- Carries every connector of a robot at the rear of its pedestal; one a robot, 200 a year.
- Seat: a recess of 162 × 222 mm with 25 mm corners, and M5 threads at (±48, ±103) and (±73, ±33) from its middle. The window behind is 132 × 192 mm, less a tab in the middle of its upper edge, 92 mm wide, 13 mm deep and sunk 7 mm behind the seat. A cable bracket on the tab, 60 mm wide, reaches down to 79 mm above the middle.
- Two motor sockets: body 42 × 34 mm, flange 76 × 44 mm, four M3 at 68 × 36 mm.
- Four narrow sockets: body 16 × 40 mm, flange 24 × 60 mm, two M3 52 mm apart.
- Two round M14 sockets and four M12 air unions, with nuts behind.
- A battery, 30 × 36 mm, behind the panel; two M3 44 mm apart.
- Four M4 earth leads on the inside.
- Plugs are pushed and pulled by hand. The panel must come off with its leads on.

A flat plate with many openings is laser work, and a new connector then costs only a new cutting file. The plate is 160 × 220 mm, which leaves 1 mm of play in its recess.

Mild steel of 3 mm gives an M3 thread six turns, so the sockets and the battery screw straight into the plate. Only the round sockets and air unions need nuts, and the plate can be fitted out on the bench before it closes the pedestal.

The two motor sockets stand one above the other in the middle, with the narrow ones in columns at either side. Air unions and round sockets share the upper part with the battery. Everything that reaches through stays inside the window. The rectangular openings are 1 mm larger than the sockets' bodies.

The plate is tumbled to take off the laser's edges, then painted. All threads are masked, and so is a round of 12 mm about each M4 thread on the inside (z = 0 in the model): an earth lead needs bare steel under its ring.

The model, in CadQuery:

```python
"""Connector panel."""

import cadquery as cq

CLEARANCE = {2: 2.4, 2.5: 2.9, 3: 3.4, 4: 4.5, 5: 5.5, 6: 6.6}
EARTH_SCREW = 4
PANEL_SIZE = (160, 220)
PANEL_CORNER = 24
PANEL_THICKNESS = 3.04
PANEL_SCREWS = [(way * x, y) for way in (1, -1) for x, y in ((48, 103), (73, 33), (73, -33), (48, -103))]
MOTOR_SOCKETS = ((0, -2), (0, -66))
MOTOR_SOCKET_BACK = (42, 34)
MOTOR_SOCKET_SCREWS = (68, 36)
SIGNAL_SOCKETS = ((-53, -2), (53, -2), (53, -66))
SIGNAL_SOCKET_BACK = (16, 40)
SIGNAL_SOCKET_SCREWS = 52
WAIST_SOCKET = (-53, -66)
USER_SOCKETS, USER_THREAD = ((-12, 70), (-12, 42)), 14
AIR_INLETS, AIR_THREAD = ((16, 70), (44, 70), (16, 42), (44, 42)), 12
BATTERY_AT = (-46, 58)
BATTERY_SCREWS = 44
PANEL_EARTHS = {"waist": (30, -34), "strap": (-30, 27), "left": (30, 27), "right": (-30, -34)}


def socket_screws():
    across, up = MOTOR_SOCKET_SCREWS
    return [*[(x + i * across / 2, y + j * up / 2) for x, y in MOTOR_SOCKETS for i in (1, -1) for j in (1, -1)],
            *[(x, y + j * SIGNAL_SOCKET_SCREWS / 2) for x, y in (*SIGNAL_SOCKETS, WAIST_SOCKET) for j in (1, -1)]]


def battery_screws():
    return [(BATTERY_AT[0], BATTERY_AT[1] + j * BATTERY_SCREWS / 2) for j in (1, -1)]


def rounded_plates(spots, w, h, corner):
    """Plates as thick as the panel, with round corners."""
    return (cq.Workplane("XY")
            .pushPoints(spots)
            .box(w, h, PANEL_THICKNESS, centered=(True, True, False))
            .edges("|Z").fillet(corner))


panel = rounded_plates([(0, 0)], *PANEL_SIZE, PANEL_CORNER)

for spots, (w, h) in ((MOTOR_SOCKETS, MOTOR_SOCKET_BACK), ((*SIGNAL_SOCKETS, WAIST_SOCKET), SIGNAL_SOCKET_BACK)):
    panel = panel.cut(rounded_plates(spots, w + 1, h + 1, 2))

for spots, d in (
    (PANEL_SCREWS, CLEARANCE[5]),
    (USER_SOCKETS, USER_THREAD + 0.5),
    (AIR_INLETS, AIR_THREAD + 1),
    ([*socket_screws(), *battery_screws()], 3),
    ([*PANEL_EARTHS.values()], EARTH_SCREW),
):
    panel = panel.cut(cq.Workplane("XY").pushPoints(spots).circle(d / 2).extrude(PANEL_THICKNESS))

result = panel
```
